A solenoid behind a bulkhead closes a small high-pressure valve in front of it through a lever. This part holds the lever's pivot.

Datum: the pivot's axis, 39 mm in front of the bulkhead. The lever is 3.04 mm thick and turns on a 3 × 16 mm pin that must be fixed in your part. It passes back through a window in the bulkhead and tilts 9°, its rear end rising. At the bulkhead its top edge then reaches 8.9 mm above the pivot. It is fitted from below.

The bulkhead is 6.35 mm thick and has 3.4 mm holes for two M3 × 12 screws from behind, 5 mm to each side of the lever's plane and 16 mm above the pivot. A screw head on the valve, 5.5 mm in front of the pivot, comes to 6 mm below it.

The solenoid pulls up with at most 24 N, 62 mm behind the pivot. The valve pushes up 12 mm in front of it, with 24 × 62 / 12, about 120 N. Expect splashes of buffer. 400 a year.

Both forces on the lever act upward, so the pivot must hold down 24 + 120 = 144 N, 39 mm out from the bulkhead. I use a solid block of 6061-T6, 18 mm wide, 44 mm long and 32 mm high, with a slot milled from below.

The slot is 3.4 mm wide, which leaves the lever about 0.2 mm on each side and keeps it upright. It is open at the bottom, for fitting, and runs through to the bulkhead. Its roof is 10 mm above the pivot, about 1 mm over the lever's highest point.

Two cheeks of 7.3 mm carry the pin. Their holes are reamed in one pass, so they line up and grip it.

The screws enter the solid part above the slot. The load tips the post about its top edge, 11 mm above them, so each pulls 144 × 39 / 11 / 2 = 255 N, easy for M3. The underside is 5 mm below the pivot, 1 mm clear of the valve's screw head.

The model, in OpenSCAD:

```openscad
// Lever post, drawn from the whole machine's origin: x to the right, y to the back, z up.
// The pivot's axis lies at y = 51, z = 360, and the lever's plane at x = -82.

$fn = 96;

PITCH = 0.5;  // of the tapped M3 holes
WALL = 90;  // the bulkhead's faces
WALL_BACK = 96.35;
VALVE_X = -82;
PIVOT_Y = 51;
PIVOT_Z = 360;
WIDTH = 18;
SLOT = 3.4;
eps = 0.01;


// A tapped hole that goes down from the origin.
module tap(m, depth) {
    translate([0, 0, -depth])
        cylinder(d = m, h = depth);
    translate([0, 0, -depth - 3 * PITCH])
        cylinder(d = m - PITCH, h = depth + 3 * PITCH);
}


difference() {
    translate([VALVE_X - WIDTH / 2, PIVOT_Y - 5, PIVOT_Z - 5])
        cube([WIDTH, WALL - PIVOT_Y + 5, 32]);

    // the lever's slot
    translate([VALVE_X - SLOT / 2, 0, 0])
        cube([SLOT, WALL + eps, PIVOT_Z + 10]);

    // the pivot
    translate([VALVE_X, PIVOT_Y, PIVOT_Z])
        rotate([0, 90, 0])
            cylinder(d = 3, h = WIDTH + 2 * eps, center = true);

    // the screws come through the bulkhead from its back
    for (x = [-5, 5])
        translate([VALVE_X + x, WALL_BACK, PIVOT_Z + 16])
            rotate([-90, 0, 0])
                tap(3, 13.5);
}
```
